Eight electric motors on a drone each need a mount that closes the front of a nacelle. The nacelle is a thin nylon shell of 66 mm outside diameter with a 62.2 mm bore, and has three 3.4 mm radial holes, 120 degrees apart and 6 mm behind its front edge. The motor is 63 mm across, with four M4 threads on a 30 mm circle in its rear face. It pulls forward with up to 60 N, and its torque peaks at 1.5 N m. Three 3 mm phase leads pass from it into the nacelle, and cooling air must follow them. Rain can reach all of it. That makes 160 mounts a year.

Thrust tries to pull the mount out of the nacelle, so it is a cup that slides in and is held from the side. Three M3 screws go radially into its 3 mm wall and take 20 N each from thrust and about 16 N from torque, which the thin nylon bears easily. The spigot is 62 mm in diameter and 10 mm long. A rim of 66 mm stops it against the shell and finishes flush.

All round features share one axis, so it is turned from 6061 bar and then drilled. The 3 mm web carries the motor on four M4 screws, with their heads inside the cup. Beside them are a 16 mm centre hole, four 13 mm holes and four 8 mm holes for air and leads. The 8 mm holes lie just outside the screw heads, which keep a full seat. On sharp edges, vibration can chafe through the leads' insulation, so both edges of the 13 mm holes have a 0.3 mm chamfer, and the three leads wear a braided sleeve where they pass through one of them. Inside the cup these holes come within 0.5 mm of the wall, too close for a usual countersink, so a small chamfer cutter runs round them.

The model, in OpenSCAD:

```openscad
/* Motor plate. */

$fn = 96;
eps = 0.01;

nacelle_d = 66;
plate_rim = 4;
plate_web = 3;
plate_spigot = 62;
plate_bore = 56;
plate_length = 10;
plate_screw_z = -6;
motor_bolts = 30;
plate_vent = 13;
plate_vent_circle = 42;
plate_hole = 8;
plate_hole_circle = 47;
plate_vent_edge = 0.3;  // chamfer: the motor's leads pass through one of these vents, in a braided sleeve

plate_outside = [
    [plate_spigot / 2 - 0.6, -plate_length],
    [plate_spigot / 2, 0.6 - plate_length],
    [plate_spigot / 2, 0],
    [nacelle_d / 2, 0],
    [nacelle_d / 2, plate_rim - 0.4],
    [nacelle_d / 2 - 0.4, plate_rim]
];
plate_inside = [
    [8, plate_rim],
    [8, plate_rim - plate_web],
    [plate_bore / 2, plate_rim - plate_web],
    [plate_bore / 2, 0.4 - plate_length],
    [plate_bore / 2 + 0.4, -plate_length]
];

module plate_screws() {
    for (angle = [0, 120, 240])
        rotate([0, 0, angle])
            translate([nacelle_d / 2, 0, plate_screw_z])
                rotate([0, 90, 0])
                    cylinder(h = 14, r = 1.5, center = true);
}

// four places on a circle of diameter d
module polar(d, start = 0) {
    for (i = [0:3])
        rotate([0, 0, start + 90 * i])
            translate([d / 2, 0, 0])
                children();
}

// a vent through the web, chamfered at both faces
module vent() {
    r = plate_vent / 2;
    c = plate_vent_edge;
    bottom = plate_rim - plate_web;
    rotate_extrude()
        polygon([
            [0, bottom - eps],
            [r + c + eps, bottom - eps],
            [r, bottom + c],
            [r, plate_rim - c],
            [r + c + eps, plate_rim + eps],
            [0, plate_rim + eps]
        ]);
}

difference() {
    rotate_extrude($fn = 192)
        polygon(concat(plate_outside, plate_inside));
    polar(motor_bolts, 45)
        cylinder(h = 10, r = 2.25, center = true);
    polar(plate_vent_circle)
        vent();
    polar(plate_hole_circle, 45)
        cylinder(h = 10, d = plate_hole, center = true);
    plate_screws();
}
```
